One of two uprights that hold four trays on a delivery robot; this one also carries the screen's head and hides its cables. 1,000 a year.

Heights are from its foot, widths from its centre line:
- Deck and head: M6 screws at ±50 and ±78 into foot and top, 17.5 mm outward from the tray-side face. The top is at 808 mm, under a neck 204 mm wide.
- Tray brackets: M5 pairs at ±30, heights 58, 252, 446 and 640 mm. The upper three must also go 24 or 48 mm lower. Two foot angles: M5 at ±30, height 16 mm.
- Each edge holds a 10 mm light strip behind a diffuser with a 12 mm face and a 16 mm wide foot.
- Cables pass through the tray-side face in rubber grommets: the head's at the centre line, height 12.5 mm, in a 20 mm hole; each light strip's lead at ±63, height 12 mm, in a 9 mm hole.
- Camera housing outside: M3 screws at ±17, 796 mm; cable at 774 mm.
- Depth up to 26 mm.

Load: 200 N from the trays, and 100 N square to the wide face at 700 mm.

Nearly every feature runs the full height, so an extrusion in 6063-T6 provides them in one section, 198 × 25 mm. Sawing, drilling, tapping and powder coating finish it.

Four round ports take the M6 screws at both ends. Two lands inside the tray face are 8 mm thick, because the 2.2 mm wall is too thin to hold an M5 thread. Since the lands run all the way up, the spare bracket rows cost only holes. Undercut grooves in both edges hold the diffusers without screws, with the light strips behind them. The hollow middle is the cable duct.

The push bends the foot with 100 × 700 = 70,000 N mm. The two faces give a modulus of about 9,000 mm³, so the stress is near 8 MPa. At the rims of the cable holes it is about three times that, 24 MPa, still far below the alloy's yield of about 170 MPa.

A 20 mm hole at the foot lets the head's cables in. Two 7 mm holes in the tray face give a key access to the camera housing's M3 screws.

The model, in CadQuery:

```python
"""Front upright."""

import cadquery as cq

CLEAR = {3: 3.4, 4: 4.5, 5: 5.5, 6: 6.6, 8: 9}  # clearance holes by thread
UPRIGHT_W, UPRIGHT_T, UPRIGHT_WALL, UPRIGHT_R = 198, 25, 2.2, 2.5
UPRIGHT_Z0 = 244
UPRIGHT_Z1 = 1052
REAR_Z1 = 1044
FRONT_L, REAR_L = UPRIGHT_Z1 - UPRIGHT_Z0, REAR_Z1 - UPRIGHT_Z0
PORTS, PORT_Y, PORT_D, PORT_OUT = (-78, -50, 50, 78), -5, 5, 10.4  # screw ports for M6
RAIL_PAD_W, RAIL_PAD_T = 10, 8  # thick lands inside, for the tray screws
LIGHT_W, LIGHT_LIP, LIGHT_FOOT_W, LIGHT_FOOT_T, LIGHT_PLAY = 12, 1.6, 16, 1.6, 0.2
LED_W = 10
LED_DEEP = 7
UPRIGHT_CABLE_D, UPRIGHT_CABLE_Z, LED_HOLE_D, LED_HOLE_X, LED_HOLE_Z = 20, 12.5, 9, 63, 12
CAP_SCREW_X, CAP_SCREW_DROP, CAP_SCREW_L = PORTS[1:3], 4, 5  # only for the rear upright: set screws in its outer face
TRAY_Z0, TRAY_PITCH, TRAYS = 285, 194, 4
TRAY_Z = [TRAY_Z0 + k * TRAY_PITCH for k in range(TRAYS)]
TRAY_SCREWS, TRAY_SCREW_RISE = 60, 17
TRAY_STEPS = (0, -24, -48)  # spare rows under the upper trays set them lower
POD_BOSS_X = 17
POD_BOSS_Z = 1040
POD_ACCESS_D = 7
POD_CABLE_D = 18
POD_CABLE_Z = 1018
FOOT_SCREW_Z = 16


def rod(d, start, end):
    """A cylinder from one point to another."""
    way = cq.Vector(end) - cq.Vector(start)
    return cq.Solid.makeCylinder(d / 2, way.Length, cq.Vector(start), way)


def both(*points):
    """The points and their mirror images across x = 0."""
    return [(s * x, y) for x, y in points for s in (-1, 1)]


def bars(points, width, height, length):
    """Rectangular bars along z, centred on the points."""
    return cq.Workplane("XY").pushPoints(points).rect(width, height).extrude(length)


def upright_section(length):
    """The extruded section. Its +y face looks at the trays."""
    edge, lip, foot = UPRIGHT_W / 2, LIGHT_LIP, LIGHT_FOOT_T + 2 * LIGHT_PLAY
    ports = cq.Workplane("XY").pushPoints([(x, PORT_Y) for x in PORTS])
    slot = PORT_OUT / 2 + 1
    pads = bars(both((TRAY_SCREWS / 2, UPRIGHT_T / 2)), RAIL_PAD_W, 2 * RAIL_PAD_T, length).edges("|Z").fillet(1.5)
    hollow = (
        cq.Workplane("XY")
        .rect(UPRIGHT_W - 2 * (LED_DEEP + UPRIGHT_WALL), UPRIGHT_T - 2 * UPRIGHT_WALL)
        .extrude(length)
        .edges("|Z")
        .fillet(1.5)
        .cut(ports.circle(PORT_OUT / 2).extrude(length))
        .cut(bars([(x, PORT_Y - UPRIGHT_T / 2) for x in PORTS], PORT_D, UPRIGHT_T, length))
        .union(ports.circle(PORT_D / 2).extrude(length))
        .union(bars([(x, PORT_Y + slot / 2) for x in PORTS], PORT_D / 2, slot, length))
        .cut(pads)
    )
    return (
        cq.Workplane("XY")
        .rect(UPRIGHT_W, UPRIGHT_T)
        .extrude(length)
        .edges("|Z")
        .fillet(UPRIGHT_R)
        .cut(hollow)
        .cut(bars(both((edge, 0)), 2 * (lip + foot), LIGHT_W + 2 * LIGHT_PLAY, length))
        .cut(bars(both((edge, 0)), 2 * LED_DEEP, LED_W + 1, length))
        .cut(bars(both((edge - lip - foot / 2, 0)), foot, LIGHT_FOOT_W + 2 * LIGHT_PLAY, length))
    )


def upright_rows():
    """Heights of the tapped M5 rows above the upright's foot."""
    rows = [z + step for z in TRAY_Z[1:] for step in TRAY_STEPS] + TRAY_Z[:1]
    return [FOOT_SCREW_Z, *sorted(z + TRAY_SCREW_RISE - UPRIGHT_Z0 for z in rows)]


def upright_holes(front):
    """Each drilled hole: mouth, direction, diameter as finished, depth, tapped or not."""
    face, edge = UPRIGHT_T / 2, UPRIGHT_W / 2
    holes = [((s * TRAY_SCREWS / 2, face, z), (0, -1, 0), 5, RAIL_PAD_T + 3, True) for z in upright_rows() for s in (-1, 1)]
    holes += [((x, PORT_Y, 0), (0, 0, 1), 6, 20, True) for x in PORTS]
    holes += [((s * LED_HOLE_X, face, LED_HOLE_Z), (0, -1, 0), LED_HOLE_D, 4, False) for s in (-1, 1)]
    holes += [((s * (edge - LED_DEEP), 0, LED_HOLE_Z), (-s, 0, 0), LED_HOLE_D, 4, False) for s in (-1, 1)]
    if front:
        holes += [((x, PORT_Y, FRONT_L), (0, 0, -1), 6, 20, True) for x in PORTS]
        holes += [((0, face, UPRIGHT_CABLE_Z), (0, -1, 0), UPRIGHT_CABLE_D, 4, False)]
        holes += [((0, -face, POD_CABLE_Z - UPRIGHT_Z0), (0, 1, 0), POD_CABLE_D, 4, False)]
        holes += [((x, side * face, POD_BOSS_Z - UPRIGHT_Z0), (0, -side, 0), d, 4, False) for side, d in ((1, POD_ACCESS_D), (-1, CLEAR[3])) for x in (-POD_BOSS_X, POD_BOSS_X)]
    else:
        holes += [((x, -face, REAR_L - CAP_SCREW_DROP), (0, 1, 0), 3, CAP_SCREW_L + 1, True) for x in CAP_SCREW_X]
    return holes


def drills(holes):
    return [rod(d, at, cq.Vector(at) + cq.Vector(way) * depth) for at, way, d, depth, tapped in holes]


front = True

post = upright_section(FRONT_L if front else REAR_L)
post = post.cut(cq.Compound.makeCompound(drills(upright_holes(front))))

result = post
```
